End fitting that joins a robot's forearm tube to its wrist housing. Datum: 4 mm above the floor of the housing's recess, z toward the tube.

- Housing: recess Ø71, 3.9 mm deep, so that its lip stays 0.1 mm off the part and the screws clamp the floor. Eight M3 hexagon screws already stand in it on Ø62, 12 mm long, with Ø6 washers and heads 2.5 mm high in all; they are tightened to 1.3 N m after joining, with a spanner from outside
- A side hole in the housing at z = −2, midway between two of the screws, takes an M2 locking screw
- Tube: Ø75, face at z = 9.5, mouth Ø71.4 × 29, bare inside; it is bonded and must be earthed through this part
- A rubber band, stretched on Ø73.2, covers z = 1.7 to 7
- Wires with plugs pass through
- 35 N m in bending and in torsion
- 2,000 a year

The screws stand in the housing first, so the flange has to pass over their heads. Eight keyholes do this: Ø6.8 entries, then 3.4 mm slots reached by a 12° twist. A groove from z = 2.5 to 6.2 lets the spanner in and leaves 1.2 mm over the heads.

At 1.3 N m each screw clamps with about 2,170 N. Friction then holds 8 × 2,170 × 0.15 × 31 mm = 81 N m, over twice the torsion. A radial M2 thread in the spigot takes the locking screw.

The part is turned from thick 6061-T6 tube. Its lap is 28 mm long and Ø71.16, for 0.12 mm of glue. The first 4 mm are knurled to Ø71.48 and bite 0.04 mm into the tube, which carries the earth past the glue. Lap and seam stay bare when the rest is anodised. The Ø48 bore passes the plugs and leaves 3 mm under the groove; it widens to Ø66 inside the lap to save weight.

The part in OpenSCAD (millimetres):

```openscad
// Forearm end.

$fn = 192;

eps = 0.01;

lead = 0.4;  // lead-in chamfer
pilot = 0.03;  // radial play of a spigot
point = tan(20);  // height of a 140 degree drill point over its radius

// ISO 261 coarse threads, ISO 273 clearance holes
m2_pitch = 0.4;
m2_core = 1.6;
m3_clear = 3.4;
run_out = 1.7;  // pitches drilled below a tap

// Hexagon screws stand in a port, drop through keyholes in a flange and lock with a twist; a flat ring covers their heads.
step = 0.8;  // the flat ring's seat on the flange's side of the spanner gap
seat_deep = 0.9;
band_play = 0.5;  // the flat ring lies against the flange's rim, and stays this far off the step that turns past it

seam_r = 37.5;
rim = 1.7;
band = 5.8;
spigot_r = 35.5;
spigot = 4;
bolt_r = 31;
count = 8;
seam_m = 3;
key_d = 6.8;
twist = 12;

seat_r = seam_r - seat_deep;
bearing_face = rim + step;
first = 180 / count;
root_r = bolt_r - seam_m - 1;

retainer_m = 2;
retainer_tap = 5.3;

tube_r = 37.5;
tube_wall = 2;

end_ring = 2;
end_lap = 28;
end_glue = 0.12;
end_mouth = 0.2;
end_land = 4;
end_bite = 0.04;
end_lap_wall = 2.5;
end_root_wall = 3;

mouth_r = tube_r - tube_wall + end_mouth;


// A blind tapped hole down from the origin.
module tapped(m, tap, pitch, core_d) {
    core = core_d / 2;
    deep = tap + run_out * pitch;
    rotate_extrude()
        polygon([[0, 0], [m / 2, 0], [m / 2, -tap], [core, -tap], [core, -deep], [0, -deep - core * point]]);
}

module keyholes() {
    translate([0, 0, -spigot - eps])
        linear_extrude(spigot + bearing_face + 2 * eps)
            for (k = [0 : count - 1]) {
                angle = first + k * 360 / count;
                hull()
                    for (turn = [0, twist])
                        rotate(angle + turn) translate([bolt_r, 0]) circle(d = m3_clear);
                rotate(angle + twist) translate([bolt_r, 0]) circle(d = key_d);
            }
}

// Spigot, bright rim and the flat ring's seat, from the spigot's end upward.
function flange_edge() =
    let (r = spigot_r - pilot)
    [[r - lead, -spigot], [r, lead - spigot], [r, 0], [seam_r, 0], [seam_r, rim], [seat_r, rim], [seat_r, bearing_face]];

// Keyhole flange, spanner groove, the knurled land, and the lap that is bonded into the tube.
module tube_end_outline() {
    band_end = rim + band;
    shoulder = band_end + end_ring;
    lap_r = mouth_r - end_glue;
    top = shoulder + end_lap;
    bore_r = root_r - end_root_wall;
    inner_r = lap_r - end_lap_wall;
    land_r = mouth_r + end_bite;
    land = shoulder + end_land;
    groove_end = band_end - band_play - step;

    polygon(concat(
        [[bore_r, -spigot]],
        flange_edge(),
        [
            [root_r, bearing_face], [root_r, groove_end], [seat_r, groove_end], [seat_r, band_end],
            [seam_r, band_end], [tube_r, shoulder], [land_r, shoulder], [land_r, land],
            [lap_r, land + 1], [lap_r, top - 1], [lap_r - lead, top], [inner_r, top],
            [inner_r, band_end + 2 + abs(inner_r - bore_r)], [bore_r, band_end + 2]
        ]
    ));
}


difference() {
    rotate_extrude() tube_end_outline();
    keyholes();
    translate([spigot_r, 0, -spigot / 2])
        rotate([0, 90, 0])
            tapped(retainer_m, retainer_tap, m2_pitch, m2_core);
}
```
